- Takes 74 Nm at 965 rpm from a plug-in motor and drives the first wheel of a gear unit, in both directions. The motor must slide out without disturbing it.
- Datum: the motor's flange face; distances run toward the gears.
- Motor shaft: 42 x 110 mm, key 12 x 8 x 90 mm standing 3 mm proud.
- Bearings: two 6212 (bore 60 mm), at 17 to 39 and 81 to 103 mm.
- Oil seal: for a 60 mm shaft, at 104 to 112 mm. It is already in place when this shaft enters from the motor's side.
- Wheel: 53 teeth, module 2, 20 degrees, helix 15 degrees left-hand, at 137 to 155 mm, axis 81.79 mm away. Ratio 53/26.
- The gear end runs in splashed oil, the bearings in their own grease.
- Make 3,000 a year.

The motor's shaft has to slide in and out, so this shaft is hollow and carries its pinion in one piece. It is turned and bored from 20MnCr5 bar, slotted, hobbed, deburred, case-hardened and ground on its seats.

The bore is 42.06 mm and the keyway 12.1 mm wide, both for a sliding fit. Over the keyway's corners 4.9 mm of wall remains inside the 60 mm seats, and 4.6 mm at their undercuts. At the bore's end a 51 mm recess, 7 mm long, gives the slotting tool its run-out.

The pinion's 26 right-hand teeth measure 57.8 mm over the tips, so they pass through the front bearing. It is 22 mm long and overlaps the wheel by 2 mm at each side. Behind it a 47 mm neck, smaller than the 48.8 mm root, lets the hob run out.

A 20 degree ramp opens the seal's lip. But the pinion goes through first, and the free lip is a millimetre or two under 60 mm: the 57.8 mm tips have next to no room, and sharp ends could cut it. So the tips are chamfered 1 mm by 45 degrees at both ends, for the way in and the way out. They start at 55.8 mm, which clears a 58 mm lip by 1.1 mm all round, and all their edges are deburred after hobbing. Of the 2 mm overlap, 1 mm keeps its full tooth height.  A 71 mm collar between the bearings takes thrust both ways.

The part in build123d (millimetres):

```python
"""Input shaft.

z = 0 is the pinion's free face, 157 mm from the motor's flange face, and z runs toward the motor.
The stations (_Y) run the same way; on their scale the flange face lies at 358.
"""

import math
from build123d import *

STAGE_1 = (2, 26, 53, 0)
HELIX, PRESSURE_ANGLE = 15, 20
THINNING = 0.05
SEAT = 0.012
PILOT = 0.03
MOUTH, LIP_RAMP = 1, 20  # chamfer of each seat's bore; angle at which a shaft enters a seal
TAPERS = {"30211": (55, 100, 22.75, 21, 18), "30308": (40, 90, 25.25, 23, 20), "32207": (35, 72, 24.25, 23, 19), "30205": (25, 52, 16.25, 15, 13)}
BEARINGS = {**TAPERS, "6212": (60, 110, 22), "6209": (45, 85, 19), "6206": (30, 62, 16)}
INPUT_SEAL = (60, 80, 8)
MOTOR_KEY = (12, 8, 90, 5, 3.3)
INPUT_PINION_Y, INPUT_SEAL_Y, INPUT_BEARING_Y, INPUT_END_Y = (201, 223), 246, (255, 319), 352


def polar(radius, angle):
    return radius * math.cos(math.radians(angle)), radius * math.sin(math.radians(angle))


def pitch_r(module, teeth):
    return module * teeth / 2 / math.cos(math.radians(HELIX))


def tip_d(module, teeth, shift):
    return 2 * (pitch_r(module, teeth) + module * (1 + shift))


def root_d(module, teeth, shift):
    return tip_d(module, teeth, shift) - 4.5 * module


def pinion_d(stage):
    return tip_d(stage[0], stage[1], stage[3])


def span(name, y, way=1):
    return y + way * BEARINGS[name][2]


INPUT_STEPS = (INPUT_PINION_Y[0], [(pinion_d(STAGE_1), INPUT_PINION_Y[1]), (47, INPUT_SEAL_Y - 6), (INPUT_SEAL[0] - PILOT, INPUT_BEARING_Y[0]),
                                   (60 + SEAT, span("6212", INPUT_BEARING_Y[0])), (71, INPUT_BEARING_Y[1]), (60 + SEAT, INPUT_END_Y)])
INPUT_BORE, INPUT_RELIEF = (42.06, 98), (51, 7)  # diameter (42 E7), depth
INPUT_KEYWAY = (MOTOR_KEY[0] + 0.1, *MOTOR_KEY[1:])  # 12 D10: the motor's key slides into it as hardened
TIP_CHAMFER = 1  # at 45 degrees, on both ends of the pinion's teeth, which pass through the seal's lip; all their edges are deburred


def turned(profile, rounds=()):
    """A body of revolution about z through (r, z) points; rounds are (index, radius)."""
    with BuildPart() as body:
        with BuildSketch(Plane.XZ) as section:
            Polygon(*profile, align=None)
            for index, radius in rounds:
                fillet(section.vertices().sort_by_distance(profile[index])[0], radius)
        revolve(axis=Axis.Z)
    return body.part


def drafted(outline, height, draft, place=Location(), edge=0):
    """An outline raised with draft, its top edge rounded."""
    with BuildPart() as body:
        extrude(outline.face(), amount=height, taper=draft)
        if edge:
            fillet(body.edges().group_by(Axis.Z)[-1], edge)
    return place * body.part


def rod(d, start, end):
    return turned([(0, start), (d / 2, start), (d / 2, end), (0, end)])


def ring(bore, outside, width):
    return turned([(bore / 2, 0), (outside / 2, 0), (outside / 2, width), (bore / 2, width)])


def seat_profile(d, mouth, end):
    """A bore (r, z) from its chamfered mouth inward."""
    return [(d / 2 + MOUTH, mouth), (d / 2, mouth + math.copysign(MOUTH, end - mouth)), (d / 2, end)]


def seat_bore(d, mouth, end):
    return turned([(0, mouth), *seat_profile(d, mouth, end), (0, end)])


def twist(module, teeth, hand, length):
    return hand * math.degrees(length * math.tan(math.radians(HELIX)) / pitch_r(module, teeth))


def toothed(module, teeth, shift, hand, width):
    """A helical involute gear from z = 0, where a tooth stands on the x axis."""
    pressure = math.tan(math.radians(PRESSURE_ANGLE))
    alpha = math.atan(pressure / math.cos(math.radians(HELIX)))
    base, root, tip = pitch_r(module, teeth) * math.cos(alpha), root_d(module, teeth, shift) / 2, tip_d(module, teeth, shift) / 2
    at_base = (math.pi / 2 + 2 * shift * pressure - THINNING) / teeth + math.tan(alpha) - alpha
    radii = [root + (tip - root) * k / 6 for k in range(7)]
    flank = [(r, math.degrees(at_base - math.tan(a) + a)) for r in radii for a in [math.acos(min(base / r, 1))]]
    with BuildLine() as tooth:
        rising, falling = Spline(*[polar(r, -half) for r, half in flank]), Spline(*[polar(r, half) for r, half in flank[::-1]])
        ThreePointArc(rising @ 1, (tip, 0), falling @ 0)
        Line(falling @ 1, polar(root, 360 / teeth - flank[0][1]))
    section = Face(Wire([edge.rotate(Axis.Z, 360 * k / teeth) for k in range(teeth) for edge in tooth.edges()]))
    return Solid.extrude_linear_with_rotation(section, (0, 0, 0), (0, 0, width), twist(module, teeth, hand, width))


def shaft_profile(shaft, pinion=None, sealed=()):
    """Outline (r, z) of a stepped shaft, chamfered wherever a part is pushed on; a pinion keeps its corners, a seal's track has a ramp."""
    start, steps = shaft
    sizes, profile, z = [0, *[d for d, _ in steps], 0], [], 0
    for k, (d, y) in enumerate(steps):
        most, run = (2, 1 / math.tan(math.radians(LIP_RAMP))) if k in sealed else (k != pinion, 1)
        front, back = [min(max(round(d - sizes[n]), 0) / 5, most) for n in (k, k + 2)]
        profile += [(d / 2 - front, z), (d / 2, z + run * front), (d / 2, y - start - run * back), (d / 2 - back, y - start)]
        z = y - start
    return list(dict.fromkeys([(0, 0), *profile, (0, z)]))


def reliefs(shaft, seats):
    """Undercuts (diameter, from, to) at the shoulders of ground seats; a seat is its step, and the side of its shoulder."""
    start, steps = shaft
    ends = [start, *[y for _, y in steps]]
    return [(round(steps[k][0]) - 0.6, z - 2 * (side > 0), z + 2 * (side < 0)) for k, side in seats for z in [ends[k + (side > 0)] - start]]


INPUT_GROOVES = reliefs(INPUT_STEPS, [(3, 1), (5, -1)])
INPUT_PINION = (0, STAGE_1, 1)
INPUT_TRACKS = [2]


def keyseat(key, d, z):
    """The floor of a keyseat on a shaft's +x side."""
    return Plane((d / 2 - key[3], 0, z), (0, 0, 1), (1, 0, 0))


def stepped_shaft(shaft, grooves, keys, teeth=(None, None, 0), sealed=()):
    (start, steps), (pinion, stage, hand) = shaft, teeth
    with BuildPart() as part:
        add(turned(shaft_profile(shaft, pinion, sealed)))
        for d, front, back in grooves:
            add(Pos(0, 0, front) * ring(d, d + 8, back - front), mode=Mode.SUBTRACT)
        for key, d, y in keys:
            with BuildSketch(keyseat(key, d, y - start)):
                SlotOverall(key[2], key[0])
            extrude(amount=key[1], mode=Mode.SUBTRACT)
        if stage:
            front = steps[pinion - 1][1] if pinion else start
            with Locations((0, 0, front - start)):
                add(ring(root_d(*stage[:2], stage[3]) - 1, 60, steps[pinion][1] - front), mode=Mode.SUBTRACT)
                add(toothed(*stage[:2], stage[3], hand, steps[pinion][1] - front))
    return part.part


def keyed_outline(d, key):
    with BuildSketch() as outline:
        Circle(d / 2)
        Rectangle(d / 2 + key[4], key[0], align=(Align.MIN, Align.CENTER))
    return outline.sketch


def keyed_bore(d, key, start, end):
    return drafted(keyed_outline(d, key), end - start, 0, Pos(0, 0, start))


end = INPUT_END_Y - INPUT_STEPS[0]
floor = end - INPUT_BORE[1]
tip, width = pinion_d(STAGE_1) / 2, INPUT_PINION_Y[1] - INPUT_PINION_Y[0]
# What the chamfers take off the teeth; the turn by half a pitch lays each cutter's seam in a gap
tip_cuts = [Rot(0, 0, 180 / STAGE_1[1]) * turned([(tip - TIP_CHAMFER - 1, z - way), (tip + 1, z - way), (tip + 1, z + way * (TIP_CHAMFER + 1))])
            for z, way in ((0, 1), (width, -1))]
with BuildPart() as shaft:
    add(stepped_shaft(INPUT_STEPS, INPUT_GROOVES, [], INPUT_PINION, INPUT_TRACKS))
    add(tip_cuts, mode=Mode.SUBTRACT)
    add(keyed_bore(INPUT_BORE[0], INPUT_KEYWAY, floor, end), mode=Mode.SUBTRACT)  # takes the IEC 42 x 110 shaft
    add(seat_bore(INPUT_BORE[0], end, floor), mode=Mode.SUBTRACT)
    add(rod(INPUT_RELIEF[0], floor - INPUT_RELIEF[1], floor), mode=Mode.SUBTRACT)  # run-out for the slotting tool

result = shaft.part
```
